A switch's lever shaft runs in two brackets on a steel base. The right one also stops the lever when open, and earths the shaft.

- Datum: the base's face, straight behind the shaft's axis at the switch's centre; distances run right.
- The 14 mm shaft lies 43 mm above the base.
- Two M6 threads in the base: 110 mm right, 13 mm above and below the axis. The base is flat only to 120 mm.
- An insulator begins 22 mm below the axis.
- A stop cam turns with the shaft, at 116.1 to 120.1 mm. Open, its finger comes from below and must stop 5 mm below the axis, 18 mm behind it, with 2.1 kN.
- A 22 mm wave washer, squeezed to 0.9 mm, carries earth current from the cam's right face to the bracket.
- The hand's 250 N acts 230 mm right.
- Volume: 10,000 a year.

One bent plate can be bearing, stop and earth path. The cam and washer put its inner face at 121 mm, beyond the base's flat part, so the foot turns inward under the shaft.

The stop is a tab lanced from the upright, 10 mm wide and 3.5 mm thick. The finger pushes it edgewise, 2.9 mm from the face: 2.1 kN x 2.9 mm / 58.3 mm³ = 105 MPa. It reaches 5.2 mm inward and so covers the cam's full thickness.

The highest stress is at the bend's corner, an estimated 0.6 of yield, to be tested. That is why I use S355 at 3.5 mm, with an inner bend radius of one thickness.

At 40 mm wide, the bracket clears the insulator by 2 mm. A 14.4 mm bore lets the shaft turn freely. It is made in a progressive die, zinc plated and painted. Paint is kept off the foot's underside, the bore and the washer's track, to pass current.

CAD program (OpenSCAD, mm):

```openscad
// Right bracket.

$fn = 96;

SHAFT_Z = 56;
M6_CLEAR = 6.6;
BASE_H = 13;
BRACKET_W = 40;
BRACKET_X = 121;
BRACKET_FOOT = 19;
BRACKET_R = 7;
RIGHT_BRACKET_T = 3.5;
BRACKET_SCREW_X = 110;
BRACKET_SCREW_PITCH = 26;
BEARING_D = 14.4;
// lanced from the right bracket behind the shaft
TAB_W = 10;
TAB_L = 7;
TAB_BEHIND = 18;
eps = 0.01;

function arc(centre, r, from, to, steps = 24) =
    [for (i = [0:steps])
        let (a = from + (to - from) * i / steps)
        centre + r * [cos(a), sin(a)]];

// The bent strip, seen from the side.
module angle_profile(thickness, height) {
    bend = [-thickness, 2 * thickness];
    polygon(concat(
        [[-BRACKET_FOOT, 0]],
        arc(bend, 2 * thickness, -90, 0),
        [[thickness, height], [0, height]],
        arc(bend, thickness, 0, -90),
        [[-BRACKET_FOOT, thickness]]
    ));
}

// The outline from above, with the foot's corners rounded.
module foot_plan(thickness) {
    hull() {
        for (side = [-1, 1])
            translate([BRACKET_R - BRACKET_FOOT, side * (BRACKET_W / 2 - BRACKET_R)])
                circle(r = BRACKET_R);
        translate([0, -BRACKET_W / 2])
            square([thickness + 1, BRACKET_W]);
    }
}

// The upright's inner face is x = 0, and the foot runs to -x.
module bracket(thickness) {
    height = SHAFT_Z - BASE_H;
    difference() {
        union() {
            intersection() {
                rotate([90, 0, 0])
                    linear_extrude(height = BRACKET_W, center = true)
                        angle_profile(thickness, height);
                translate([0, 0, -1])
                    linear_extrude(height = height + 2)
                        foot_plan(thickness);
            }
            translate([0, 0, height])
                rotate([0, 90, 0])
                    cylinder(r = BRACKET_W / 2, h = thickness);
        }
        translate([-eps, 0, height])
            rotate([0, 90, 0])
                cylinder(d = BEARING_D, h = thickness + 2 * eps);
        for (side = [-1, 1])
            translate([BRACKET_SCREW_X - BRACKET_X, side * BRACKET_SCREW_PITCH / 2, -eps])
                cylinder(d = M6_CLEAR, h = thickness + 2 * eps);
    }
}

module right_bracket() {
    tab_z = SHAFT_Z - BASE_H - TAB_BEHIND;
    difference() {
        bracket(RIGHT_BRACKET_T);
        translate([-eps, -TAB_W / 2, tab_z - TAB_L])
            cube([RIGHT_BRACKET_T + 2 * eps, TAB_W, TAB_L]);
    }
    translate([RIGHT_BRACKET_T / 2 - TAB_L, -TAB_W / 2, tab_z - RIGHT_BRACKET_T / 2])
        cube([TAB_L + RIGHT_BRACKET_T / 2, TAB_W, RIGHT_BRACKET_T]);
}

right_bracket();
```
